Positions run along the shaft from the middle of the mesh, positive toward the motor. The shaft drives a right-handed 39-tooth bronze wheel at 19.5 : 1, normal module 2.5, pressure angle 14.5°, wheel pitch diameter 99 mm, axes 63 mm apart, rim 18 wide.

It runs in a 17 × 40 × 12 ball bearing from −62 to −50, held by a circlip, and two 25 × 52 × 15 angular-contact bearings from 46 to 76, clamped by an M25 × 1.5 locknut 9 mm wide. A 20 mm lip seal sits at 86.5 to 93.5 and is pushed on from the motor side. From 108 a coupling with an internal spline, 16 teeth of module 1 at 25°, slides on; the motor's shaft starts at 131.

The shaft is fitted from the motor side through a 44 mm bore. It turns at 3,000 rpm, with 9 N·m and 3 kN of thrust at peaks. We cannot grind threads. Quantity: 400 a year.

39 teeth at 19.5 : 1 means two starts. A pitch diameter of 28.5 mm gives a 10.1° lead angle; half of it and half of the wheel's come to 0.75 mm more than the centre distance, which the wheel's profile shift takes up. The thread is 33.5 mm outside and 48 long, so it passes the 44 mm bore and covers the whole mesh.

Sliding on bronze asks for a hard, smooth flank. I take 16MnCr5, chase the thread soft, case-harden, then straighten, lap and polish it. That does not correct the lead as grinding would. The journals are ground between centres.

The diameters step down toward the motor: 25 for the bearings, 20 for the seal, 17.6 for the spline, so each piece slides over the next seat without harm. Necks of 21.5 mm beside the thread lie below its 22.25 mm root and let the tool run out. The bearings are clamped against a 32 mm collar, which takes the thrust one way; the locknut takes it the other.

The thinnest place is the 13.2 mm neck behind the spline: 9 N·m gives only 20 MPa there.

The part in build123d (millimetres):

```python
"""Worm shaft. Case-hardened from the tail to the spline's end, and straightened until the thread runs within 0.01 of the centres on which the journals are ground.
With no thread grinder in the shop, the flanks are chased soft, then lapped and polished hard to Ra 0.4"""

import math
from build123d import *

SEAT = 0.01  # k5: a shaft is so much over its bearing's bore
STARTS = 2
MODULE = 2.5
WORM_PD = 28.5
PRESSURE_ANGLE = 14.5
LEAD_ANGLE = math.degrees(math.asin(STARTS * MODULE / WORM_PD))
AXIAL_MODULE = MODULE / math.cos(math.radians(LEAD_ANGLE))
FLANK = math.degrees(math.atan(math.tan(math.radians(PRESSURE_ANGLE)) * AXIAL_MODULE / MODULE))
WORM_OD, WORM_ROOT = WORM_PD + 2 * MODULE, WORM_PD - 2.5 * MODULE
WORM_PITCH = math.pi * AXIAL_MODULE
LEAD = STARTS * WORM_PITCH
TAIL_BEARING = (17, 40, 12)
TAIL_Z = -62
WORM_TAIL = -66
THREAD_Z, WORM_NECK_D, WORM_COLLAR_D, WORM_COLLAR_Z = 24, 21.5, 32, 41
ANGULAR, ANGULAR_Z = (25, 52, 15), 46  # 7205 B, back to back
NUT_Z = ANGULAR_Z + 2 * ANGULAR[2]
NUT_THREAD = 25
NUT_END = 86
IN_SEAL = (20, 62, 7)
TRACK_END = 96
SPLINE_MODULE, SPLINE_TEETH, SPLINE_OD, SPLINE_Z, WORM_END, SPLINE_NECK_D = 1, 16, 17.6, 108, 129, 13.2
SPLINE_ANGLE = 25  # involute spline after DIN 5480, with the flank of the steepest hob in stock
CLIP_17 = (1, 3.8, 2.3, 1.7, 16.2, 3.3, 1.1)


def polar(r, angle):
    return r * math.cos(math.radians(angle)), r * math.sin(math.radians(angle))


def section(points):
    """Half the section of a round piece, from (diameter, z) corners; a third number chamfers that corner."""
    corners = []
    for before, (d, z, *cut), after in zip(points[-1:] + points[:-1], points, points[1:] + points[:1]):
        here = Vector(d / 2, z)
        corners += [here + (Vector(p[0] / 2, p[1]) - here).normalized() * cut[0] for p in (before, after)] if cut else [here]
    return [(p.X, p.Y) for p in corners]


def turned(points):
    """The sketch to revolve about z."""
    with BuildSketch(Plane.XZ) as sketch:
        Polygon(*section(points), align=None)
    return sketch.sketch


def gear_outline(module, teeth, angle, tip_d, root_d, backlash):
    """Points of one involute flank after another, a tooth on +x."""
    r = module * teeth / 2
    base = r * math.cos(math.radians(angle))
    involute = lambda at: math.sqrt((at / base) ** 2 - 1) - math.acos(base / at) if at > base else 0
    half = lambda at: math.degrees((math.pi * module / 2 - backlash) / (2 * r) + involute(r) - involute(at))
    start = max(base, root_d / 2)
    radii = [start + (tip_d / 2 - start) * (k / 5) ** 1.5 for k in range(6)]
    return [[[polar(at, 360 * k / teeth + side * half(at)) for at in radii] for side in (-1, 1)] for k in range(teeth)]


def gear(module, teeth, angle, tip_d, root_d, backlash):
    flanks, edges = gear_outline(module, teeth, angle, tip_d, root_d, backlash), []
    foot = lambda p: Vector(p).normalized() * root_d / 2
    for k, (rising, falling) in enumerate(flanks):
        edges += [Edge.make_spline([Vector(p) for p in flank]) for flank in (rising, falling)]
        edges += [Edge.make_line(foot(p), p) for p in (rising[0], falling[0]) if Vector(p).length > root_d / 2 + 0.01]
        edges.append(Edge.make_three_point_arc(rising[-1], polar(tip_d / 2, 360 * k / teeth), falling[-1]))
        edges.append(Edge.make_three_point_arc(foot(falling[0]), polar(root_d / 2, 360 * (k + 0.5) / teeth), foot(flanks[(k + 1) % teeth][0][0])))
    return Face(Wire.combine(edges, 1e-4)[0])


TAIL_END = TAIL_Z + TAIL_BEARING[2]
WORM_PROFILE = [(TAIL_BEARING[0] + SEAT, WORM_TAIL, 1), (TAIL_BEARING[0] + SEAT, TAIL_END), (WORM_NECK_D, TAIL_END), (WORM_NECK_D, -THREAD_Z), (WORM_OD, -THREAD_Z, 3), (WORM_OD, THREAD_Z, 3), (WORM_NECK_D, THREAD_Z),
                (WORM_NECK_D, WORM_COLLAR_Z), (WORM_COLLAR_D, WORM_COLLAR_Z, 1), (WORM_COLLAR_D, ANGULAR_Z), (ANGULAR[0] + SEAT, ANGULAR_Z), (ANGULAR[0] + SEAT, NUT_Z - 3), (NUT_THREAD - 2.3, NUT_Z - 3),
                (NUT_THREAD - 2.3, NUT_Z - 0.5), (NUT_THREAD, NUT_Z - 0.5), (NUT_THREAD, NUT_END, 1), (IN_SEAL[0], NUT_END), (IN_SEAL[0], TRACK_END, 1.2), (SPLINE_NECK_D, TRACK_END), (SPLINE_NECK_D, SPLINE_Z),
                (SPLINE_OD, SPLINE_Z), (SPLINE_OD, WORM_END, 1)]
CENTRE_D, CENTRE_DEPTH = 4, 3.5  # 60 degree centres of the shafts that are ground


def ring_groove(d, z, width):
    return turned([(d, z), (d + 8, z), (d + 8, z + width), (d, z + width)])


slope = math.tan(math.radians(FLANK))
gap = lambda d: WORM_PITCH / 4 + (d - WORM_PD) / 2 * slope  # half the width of the groove
first = -THREAD_Z - LEAD / 2 - (-THREAD_Z - LEAD / 2) % WORM_PITCH
with BuildPart() as worm:
    revolve(turned([(0, WORM_TAIL + CENTRE_DEPTH), (CENTRE_D, WORM_TAIL), *WORM_PROFILE, (CENTRE_D, WORM_END), (0, WORM_END - CENTRE_DEPTH)]), Axis.Z)
    revolve(ring_groove(CLIP_17[4], TAIL_Z - CLIP_17[6], CLIP_17[6]), Axis.Z, mode=Mode.SUBTRACT)
    cut = turned([(WORM_ROOT, -gap(WORM_ROOT)), (WORM_OD + 1, -gap(WORM_OD + 1)), (WORM_OD + 1, gap(WORM_OD + 1)), (WORM_ROOT, gap(WORM_ROOT))])
    turn = sweep(cut, Edge.make_helix(LEAD, LEAD, WORM_PD / 2), is_frenet=True, mode=Mode.PRIVATE)
    for k in range(STARTS * math.ceil((THREAD_Z + 2 - first) / LEAD)):  # two starts, right-handed
        if first + k * WORM_PITCH < WORM_COLLAR_Z - LEAD - 3:
            add(Pos(0, 0, first + k * WORM_PITCH) * turn, mode=Mode.SUBTRACT)
        elif first + k * WORM_PITCH < THREAD_Z + 3:
            add(split(Pos(0, 0, first + k * WORM_PITCH) * turn, Plane.XY.offset(THREAD_Z + 4), Keep.BOTTOM, mode=Mode.PRIVATE), mode=Mode.SUBTRACT)
    with BuildSketch(Plane.XY.offset(SPLINE_Z)):
        Circle(SPLINE_OD)
        add(gear(SPLINE_MODULE, SPLINE_TEETH, SPLINE_ANGLE, SPLINE_OD + 0.2, SPLINE_MODULE * (SPLINE_TEETH - 2.5), 0), mode=Mode.SUBTRACT)
    extrude(amount=WORM_END - SPLINE_Z, mode=Mode.SUBTRACT)

result = worm.part
```
